Each wheel of a 100 kg robot hangs on swinging arms. The pin is the axis of such a joint and sits between the two cheeks of a folded steel or aluminium fork.

- The cheeks' inner faces are 93 mm apart, give or take 0.4 mm after folding and coating. Each has one 6.2 mm hole on the axis, reached from outside.
- The arm turns on two polymer bushes of 10.05 mm bore, centred 40 mm either side of the middle. They swing up to 15° each way and need a smooth, hard surface.
- Each bush can load the pin with 2.3 kN, from chain pull and road shock together.
- At some joints a damper's eye also loads the middle with 0.6 kN.
- The pin must not turn in the fork, and must come out for new bushes.
- Road spray reaches it. Yearly need: 4,000.

The cheeks have only screw holes, so the pin can't pass through them. It is clamped between them instead, by an M6 screw at each end.

It is 92 mm long, which leaves about 0.5 mm at each end for a shim picked to suit the fork. A 93 mm pin would jam in a tight fork.

Tempered and ground 42CrMo4 tube, 10 mm outside and 5 mm inside, arrives with the running surface finished, and its bore is already the tapping size for M6. The lathe only faces the ends, chamfers them 0.4 mm and taps them 16 mm deep. The pin is specified with zinc plating, and that misses the need for a hard surface. Zinc resists the spray only away from the bushes: it is soft, they rub it off, and the bare steel then rusts and wears them. So the zinc must go, and the tube must be ordered hard-chromed instead, with 0.02 mm of chrome ground to 10 mm outside. Its cut ends stay bare, but they lie clamped under the shims, where a little rust does no harm.

A bush's load bends the pin at its thread: 2,300 N × 6 mm / 85 mm³ = 162 MPa. Where a damper's eye loads the middle too, it adds 300 N × 46 mm / 92 mm³ = 150 MPa there. That makes about 300 MPa in all, which suits tempered steel. If the clamp slips at the worst load, the screw carries it in shear, about 130 MPa.

CAD program (CadQuery, mm):

```python
"""Pivot pin. It enters its fork with play, and is then shimmed and screwed fast between the cheeks."""

import cadquery as cq

PIN_L = 92
PIN_D = 10

result = (
    cq.Workplane("XY")
    .circle(PIN_D / 2)
    .extrude(PIN_L / 2, both=True)
    .faces("<Z or >Z")
    .edges()
    .chamfer(0.4)
    .faces(">Z")
    .workplane()
    .hole(5)
)
for end in ("<Z", ">Z"):
    result = result.faces(end).workplane().hole(6, 16)
```
